In a bed actuator, 9.6 N m must pass from a plastic worm wheel to a steel screw, and 8,000 N of thrust must pass along the screw between two bearings through this same part. Counting from its rear face, the wheel sits at 0 to 14 mm with a bore for six straight splines (21.15 and 25.15 mm diameters, slots 5.15 mm wide); the screw's 12 mm journal runs right through, with a 4 mm wide key at 5 to 27 mm that stands 7.5 mm from the axis; a brake spring of 27 mm inner diameter wraps it at 16 to 22 mm, greased; and a bearing's inner ring, 20 mm outside, bears on it at 34 mm. A washer closes the rear, the surrounding pocket narrows to 30 mm from 29 mm onward, and output is 20,000 a year.

Splines, keyway and drum all run along one axis, and the outline steps without cross features. That suits pressing and sintering in steel, which forms them together instead of by turning, milling and broaching.

The six splines, 21 × 25 mm and 5 mm wide, are 14.3 mm long, so the 14 mm wheel keeps 0.3 mm of end play. They load the plastic at only about 5 MPa. In front of them the body steps up to the 27 mm brake drum, whose shoulder also locates the wheel.

The front end narrows to 19.5 mm, so it touches only the bearing's inner ring. This is the coupling's smallest section: 8,000 N on about 177 mm² gives 45 MPa.

The keyway reaches 7.8 mm from the axis and lies under a spline tooth, where 4.7 mm of wall remains over its middle; between teeth it would be 2.7 mm. Its corners, 8.06 mm from the axis, face the roots of the tooth, so the thinnest wall along the splines is 2.4 mm in either place.

CAD program (build123d, mm):

```python
"""Coupling. Splines for the wheel, then the brake drum."""

from build123d import *

WHEEL_X, WHEEL_W = 43, 14
SPLINES = 6
SPLINE_MINOR = 21
SPLINE_MAJOR = 25
SPLINE_W = 5
DRUM_D = 27
FEATHER_W = 4
FEATHER_TOP = 7.8
BEARING_X = 70
MAIN = (12, 37, 12)
ABUTMENT_D = 19.5
HUB_X = WHEEL_X - WHEEL_W / 2
COUPLING_L = BEARING_X - HUB_X
SPLINE_L = WHEEL_W + 0.3


def turned(*outline):
    """A body of revolution about Z from (diameter, z) corners."""
    with BuildPart() as body:
        with BuildSketch(Plane.XZ):
            Polygon(*[(d / 2, z) for d, z in outline], align=None)
        revolve(axis=Axis.Z)
    return body.part


def sleeve(bore, d, length):
    return turned((bore, 0), (d, 0), (d, length), (bore, length))


def shaft(outline, *grooves):
    """A solid round from (diameter, z) corners, with grooves (diameter, from, to)."""
    with BuildPart() as body:
        add(turned((0, outline[0][1]), *outline, (0, outline[-1][1])))
        add([Pos(Z=start) * sleeve(d, 2 * d, end - start) for d, start, end in grooves], mode=Mode.SUBTRACT)
    return body.part


def spline_section(play=0):
    with BuildSketch() as section:
        with PolarLocations(0, SPLINES // 2, angular_range=180):
            Rectangle(2 * SPLINE_MAJOR, SPLINE_W + play)
        Circle((SPLINE_MAJOR + play) / 2, mode=Mode.INTERSECT)
        Circle((SPLINE_MINOR + play) / 2)
    return section.sketch


def coupling_bore():
    with BuildSketch() as bore:
        Circle(MAIN[0] / 2 + 0.04)
        Rectangle(FEATHER_TOP, FEATHER_W + 0.06, align=(Align.MIN, Align.CENTER))
    return bore.sketch


drum_end = COUPLING_L - 1.5
with BuildPart() as coupling:
    extrude(spline_section(), SPLINE_L)
    add(shaft([(DRUM_D, SPLINE_L), (DRUM_D, drum_end - 0.6), (DRUM_D - 0.5, drum_end - 0.6), (DRUM_D - 2.5, drum_end),
               (ABUTMENT_D + 0.5, drum_end), (ABUTMENT_D, COUPLING_L)]))
    extrude(coupling_bore(), COUPLING_L, mode=Mode.SUBTRACT)

result = coupling.part
```
